Two steel bearings, 34 mm long together, are clamped by their outer rings in an aluminium block that grows more than they do when it runs 60 K warmer; a part is needed between bearing and threaded clamp ring that keeps enough clamping force. Its seat bore is 71.97 mm. On the bearing side it may touch only the outer ring, whose flat face ends at 70.3 mm diameter and has a seal inside about 64 mm; on the other side the clamp ring presses with 12 kN on a land from 60 to 62 mm. A 58 mm hub turns inside, the rotor pulls forward with up to 8.5 kN, and the yearly number is 500.

A rigid spacer would lose its clamp: over about 40 mm, aluminium outgrows steel by 40 × 11.6×10⁻⁶ × 60 = 0.028 mm. So I make a stiff disc spring, loaded at its inner edge and carried at its outer edge.

The disc is 71.6 mm across, bored 60 mm to clear the hub by 1 mm, and 3.5 mm thick in the body. Under load it rolls between the 62 mm and 69 mm edges, a lever of 3.5 mm. It gives 12 × 12,000 × 3.5² / (2π × 210,000 × 3.5³ × ln(35.8/30)) = 0.176 mm, or about 68 kN/mm. Heat then costs 2 kN and leaves 10, above the 8.5 kN pull, provided that the disc is free to roll in its seat.

A rim 0.5 mm high from 69 mm outward touches only the bearing's outer ring and leaves room for the 0.18 mm. The stress is near 620 MPa, so it is heat-treated 42CrMo4, turned from hollow bar and faced parallel.

The outside is 71.6 mm because the rim grows. The disc rolls by 0.176 / 3.5 = 0.050 rad, which moves the rim's outer edge, 1.95 mm from mid-thickness, outward by 0.098 mm: the rim grows to 71.8 mm, and the bore of 71.97 mm can't grip it. A disc of 71.9 mm, a plain sliding fit, would grow to 72.09 mm, touch from about 4.4 kN on, and then be held by the bore wall, which makes it about four times as stiff. The other 7.6 kN would press it only 7.6 / (4 × 70) = 0.027 mm further, and heat takes back 0.028 mm: about 4 kN of clamp would be left, less than the 8.5 kN pull. At 71.6 mm the rim still covers the bearing's flat face. The disc may lie 0.19 mm off centre, and then still clears the hub by 0.8 mm.

The model, in build123d:

```python
"""Bearing spring. Bears on the front outer ring with its rim, at z = 0, and dishes 0.18 under the clamp ring's 12 kN; a block that is 60 K warmer leaves 10 kN of it."""

from build123d import *

DISC_PLAY = 0.4  # off the bearing's diameter: the rim grows 0.2 as the disc dishes, and must not jam in the seat
THRUST_D = 72
DISC_T, DISC_LAND_D, LAND = 4, 69, 0.5  # bearing spring
RING_BORE = 60


def section(*corners):
    """The half section of a round piece about Z, from its corners: (diameter, z) or (diameter, z, chamfer)."""
    with BuildSketch(Plane.XZ) as half:
        with BuildLine():
            Polyline(*[(d / 2, z) for d, z, *_ in corners], close=True)
        make_face()
        for d, z, *broken in corners:
            if broken:
                chamfer(half.vertices().sort_by_distance((d / 2, z, 0))[0], broken[0])
    return half.sketch


d = THRUST_D - DISC_PLAY
with BuildPart() as disc:
    revolve(section((RING_BORE, LAND), (DISC_LAND_D, LAND), (DISC_LAND_D, 0), (d, 0, 0.3), (d, DISC_T, 0.3), (RING_BORE, DISC_T)), Axis.Z)

result = disc.part
```
